A folding chip screen has one of these at each vertical edge of its two leaves; one piece must serve all four places.

Datum: middle of the outer end face, at the floor; x into the leaf, y across it, z up.

- Height 1,830 mm. The next upright closes against x = 0 or y = ±14.
- Rails 28 high and 25 deep end at x = 26.5, centred at z = 14, 850 and 1,816. Countersunk ST4.2 × 45 screws enter them along x; they must not turn.
- Gasket: 22.7 deep, 7.6 wide, shoulders at x = 26.5, barbs 9.2 across catching at x = 25.1.
- Hinge strip, z = 60 to 1,820, in either outer corner: 4.2 mm bead at x = 5, y = ±9; 0.6 mm web leaving diagonally, swinging 45° each way.
- A 3 × 10 spring pin below the bead and an M6 × 8 set screw above it each carry 58 N.
- Cutting fluid; 4,000 a year.

Everything that runs the full height goes into one extrusion of 6063-T6, sawn, drilled, tapped and anodised. It is symmetric about y = 0, so it fits all four places.

The glazing groove reaches back to a 3.8 mm end wall, which takes the 2.45 mm deep countersink. The groove's walls run straight to the rail ends and carry the screws' clamping. Nibs narrow its mouth to 8 mm and hold the barbs. Ribs 1.5 mm long and 25.6 mm apart keep the rails from turning more than about 1°. Closed boxes with 1.2 mm walls fill both sides.

Each corner socket is 5 mm: 0.8 mm of play for the bead, and the core size for M6, so its top is simply tapped. The 2 mm slot holds the bead in, and opens in a 4 mm chamfer that gives the web room to bend. The pin holes sit at y = ±8.2, so they stay on the flat of the end face, which stops at y = 9.8.

CAD program (CadQuery, mm):

```python
"""Upright."""

from math import sqrt
import cadquery as cq

HEIGHT = 1830
MID_RAIL_Z = 850
UPRIGHT_W = 28
UPRIGHT_D = 28
CORNER = 4  # chamfer on both edges of the end face
RIB = 1.5  # the upright's side walls run on past the rails' ends and keep them from turning
RAIL_H = 28
WALL = 1.2
END_WALL = 3.8  # takes the countersink
EDGE_R = 0.8
TIP_R = 0.4
GROOVE_W = 9.5
MOUTH_W = 8  # between the nibs that hold the gasket
LINK_Z = 60
SOCKET_D = 5  # core size for M6
SOCKET_IN = 5  # from both faces of the corner
SOCKET_WALL = 1.5  # toward the chamber
SOCKET_LEAD = 6.4  # countersink at the top, leads bead and screw in
SLOT_W = 2  # lets the web out of the socket
SINK_D = 9.4  # ISO 15065, takes the head flush
CLEAR_D = 4.5
PIN_D = 3  # as fitted; 3.3 to 3.5 when free
PIN_L = 10
PIN_Y = 8.2
STOP_D = 6
STOP_TAP = 10
RAIL_Z = (RAIL_H / 2, MID_RAIL_Z, HEIGHT - RAIL_H / 2)
SEAT = UPRIGHT_W - RIB  # the face that the rails and gaskets lie on
UPRIGHT_GROOVE = SEAT - END_WALL
SOCKET_Y = UPRIGHT_D / 2 - SOCKET_IN
BEAD_IN = (SOCKET_IN - CORNER / 2) * sqrt(2)  # from the middle of the chamfer, where the slot opens, to the socket's centre
PIN_Z = LINK_Z - PIN_D / 2
FROM_LEFT = (False, True, False)


def upright_profile():
    """Two boxes beside a glazing groove that reaches the end wall, and a slotted socket in both far corners.

    The groove's walls carry the screws' load straight to the rails.
    """
    side_y, groove_y = UPRIGHT_D / 2 - WALL, GROOVE_W / 2 + WALL

    socket_r = SOCKET_D / 2 + SOCKET_WALL
    groove_x = SOCKET_IN + sqrt(socket_r**2 - (groove_y - SOCKET_Y) ** 2)
    side_x = SOCKET_IN + sqrt(socket_r**2 - (side_y - SOCKET_Y) ** 2)
    chamber_sketch = (
        cq.Sketch()
        .segment((groove_x, groove_y), (SEAT - WALL, groove_y))
        .segment((SEAT - WALL, side_y))
        .segment((side_x, side_y))
        .arc((side_x, side_y), (SOCKET_IN + socket_r, SOCKET_Y), (groove_x, groove_y))
        .assemble()
        .vertices()
        .fillet(EDGE_R)
        .reset()
    )
    chamber = cq.Workplane("XY").placeSketch(chamber_sketch).extrude(HEIGHT)

    recess = cq.Workplane("XY", origin=(SEAT, 0, 0)).box(RIB, 2 * side_y, HEIGHT, centered=FROM_LEFT)
    groove = cq.Workplane("XY", origin=(END_WALL, 0, 0)).box(
        UPRIGHT_GROOVE - WALL, GROOVE_W, HEIGHT, centered=FROM_LEFT
    )
    mouth = cq.Workplane("XY", origin=(END_WALL, 0, 0)).box(UPRIGHT_GROOVE, MOUTH_W, HEIGHT, centered=FROM_LEFT)
    body = (
        cq.Workplane("XY")
        .box(UPRIGHT_W, UPRIGHT_D, HEIGHT, centered=FROM_LEFT)
        .edges("|Z and <X")
        .chamfer(CORNER)
        .cut(recess)
        .cut(groove)
        .cut(mouth)
    )
    for side in (-1, 1):
        socket = cq.Workplane("XY", origin=(SOCKET_IN, side * SOCKET_Y, 0)).circle(SOCKET_D / 2).extrude(HEIGHT)
        slot = (
            cq.Workplane("XY")
            .box(2 * BEAD_IN, SLOT_W, HEIGHT, centered=FROM_LEFT)
            .rotate((0, 0, 0), (0, 0, 1), side * 135)
            .translate((SOCKET_IN, side * SOCKET_Y, 0))
        )
        body = body.cut(socket).cut(slot)
    body = (
        body.edges("|Z")
        .filter(lambda e: e.Center().x < SOCKET_IN or e.Center().x > SEAT - WALL / 2)
        .fillet(TIP_R)
    )
    return body.cut(chamber).cut(chamber.mirror("XZ"))


end_face = cq.Plane(origin=(0, 0, 0), xDir=(0, -1, 0), normal=(-1, 0, 0))

upright = (
    upright_profile()
    .copyWorkplane(cq.Workplane(end_face))
    .pushPoints([(0, z) for z in RAIL_Z])
    .cskHole(CLEAR_D, SINK_D, 90, depth=END_WALL)
    .copyWorkplane(cq.Workplane(end_face))
    .pushPoints([(-PIN_Y, PIN_Z), (PIN_Y, PIN_Z)])  # for the stop pins
    .hole(PIN_D, PIN_L)
    .copyWorkplane(cq.Workplane("XY", origin=(0, 0, HEIGHT)))
    .pushPoints([(SOCKET_IN, y) for y in (-SOCKET_Y, SOCKET_Y)])  # tapped for the stop screws
    .cskHole(STOP_D, SOCKET_LEAD, 90, depth=STOP_TAP)
)

result = upright
```
